- Outer cover over the chain drive, high on the side of a building robot's mast. It keeps fingers out and mortar off.
- Datum: large sprocket's axis y = z = 0; outer face of the drive's mounting plate x = 0, outward positive.
- Chain: reaches 57 mm round the datum and 37 mm round a second shaft at y = 99. Shaft ends stand at x = 45.
- Mounting plate: 4 thick, y = −106 to 163, z = −92 to 92. Its lower edge rises to z = −74 forward of y = −59. Its front corners are rounded by 20; its rear ones slope from z = ±92 at y = 139 to ±83 at y = 151. The mast's side is flush with its back.
- Fixing points in the plate: y = 48 and 138, z = ±72, reached from behind. At each, a 4.2 mm tapping screw goes into a separate ABS post, 12 mm thick and 71.8 long, which is glued inside the shell.
- Knocks, splashes, chain oil.
- 200 a year.

A closed shell with soft corners, 200 times a year, suits vacuum forming: one raised tool, no mould pair. ABS takes knocks and comes coloured through, so scratches hardly show.

The rim is 288 × 200 mm, about 8 mm outside the plate at the top, bottom and front and 11 at the rear. It reaches 3.5 mm past the plate's outer face, so the plate's edge disappears inside and splashes run off outside. The lower edge steps up 18 mm toward the front, as the plate's does.

The shell alone would not keep fingers out. Behind the mast it leaves a gap round the plate: over 8 mm wide along the rear edge and 13 mm at the rear corners. The chain runs about 30 mm from the rear slot, where ISO 13857 asks for 80 mm. So an ABS strip, cut from 3 mm sheet, is glued in 1 mm outside the plate's outer face and stands 15 mm in from the wall. It runs from the step along the underside, up the rear and round the upper corner to y = 135, and laps the plate's edge. That leaves a slit of about 1 mm, too narrow for a fingertip. Along the rest of the top the gap is under 6 mm, where 10 mm is enough, and the chain runs 35 mm away.

The sides lean in by 3° to leave the tool. Corners of 28 mm and a front edge of 14 mm keep the sheet from thinning too far. The wall is drawn 2.2 mm thick, and the inner face stands at x = 71.8, nearly 27 mm beyond the shafts.

The underside falls by 3° toward the rim, so oil and water would run away from a hole farther out and drip off the rim. The strip dams them, and the 8 mm drain hole at x = 9 lies 1 mm beside it. Forward of the step, where no chain runs overhead, drops still leave by the rim. The front stays free of screws.

CAD program (CadQuery, mm):

```python
"""Pod. Drawn from another origin than the brief's: its datum lies at x = -176, y = 512, z = 1575 here, and outward is -x."""

import math
import cadquery as cq

MAST_X = 172
POD_X, POD_Y, POD_Z, POD_R, POD_EDGE, POD_T, POD_DRAFT = -250, (398, 686), (1475, 1675), 28, 14, 2.2, 3
POD_STEP_Y, POD_STEP = 450, 18  # its lower edge steps up toward the front
STRIP_X, STRIP_T, STRIP_W, STRIP_Y = -177, 3, 15, (465, 647)  # the glued-in strip, 1 outside the plate: from the step round the rear to the top


def outline(points):
    """A sketch through (u, v) or (u, v, corner radius)."""
    corners = [(p[0], p[1]) for p in points]
    sketch = cq.Sketch().polygon(corners + corners[:1])
    for u, v, r in (p for p in points if len(p) > 2):
        sketch = sketch.reset().vertices(cq.selectors.NearestToPointSelector((u, v, 0))).fillet(r)
    return sketch.reset()


def pod_outline(grow):
    """The pod's rim from its upper front corner down, drawn so much larger."""
    front, rear, low, high, jog = POD_Y[0] - grow, POD_Y[1] + grow, POD_Z[0] - grow, POD_Z[1] + grow, POD_STEP_Y - grow * math.tan(math.radians(22.5))
    r = POD_R + grow
    return [(front, high, r), (front, low + POD_STEP, r), (jog, low + POD_STEP, POD_R - grow), (jog + POD_STEP, low, r), (rear, low, r), (rear, high, r)]


POD_RIM = -MAST_X - 0.5


def pod_form(inset, beyond=0):
    """The pod's shape, so far inside its outer face, drawn on beyond its rim."""
    draft = math.tan(math.radians(POD_DRAFT))
    depth = POD_RIM + beyond - POD_X - inset
    rim = outline(pod_outline(beyond * draft - inset))
    face = outline(pod_outline((beyond - depth) * draft - inset))
    return (
        cq.Workplane("YZ", origin=(POD_RIM + beyond, 0, 0))
        .placeSketch(rim, face.moved(cq.Location(cq.Vector(0, 0, -depth))))
        .loft(ruled=True)
        .faces("<X")
        .edges()
        .fillet(POD_EDGE - inset)
    )


def pod_room():
    """The room inside the pod. It leaves the strip standing on the wall, drawn in one with the shell."""
    *_, low, high = pod_outline((STRIP_X - POD_RIM) * math.tan(math.radians(POD_DRAFT)) - POD_T - STRIP_W)
    (start, end), rear = STRIP_Y, POD_Y[1]
    points = [(start, low[1]), low, high, (end, high[1]), (end, POD_Z[1]), (rear, POD_Z[1]), (rear, POD_Z[0]), (start, POD_Z[0])]
    strip = cq.Workplane("YZ", origin=(STRIP_X, 0, 0)).placeSketch(outline(points)).extrude(-STRIP_T)
    return pod_form(POD_T, 1).cut(strip)


outer, inner = pod_form(0), pod_room()
drain = (
    cq.Workplane("XY", origin=(STRIP_X - STRIP_T - 5, POD_STEP_Y + 50, POD_Z[0]))
    .circle(8 / 2)
    .extrude(10)
)  # 1 beside the strip, which dams the underside
pod = outer.cut(inner).cut(drain)

result = pod
```
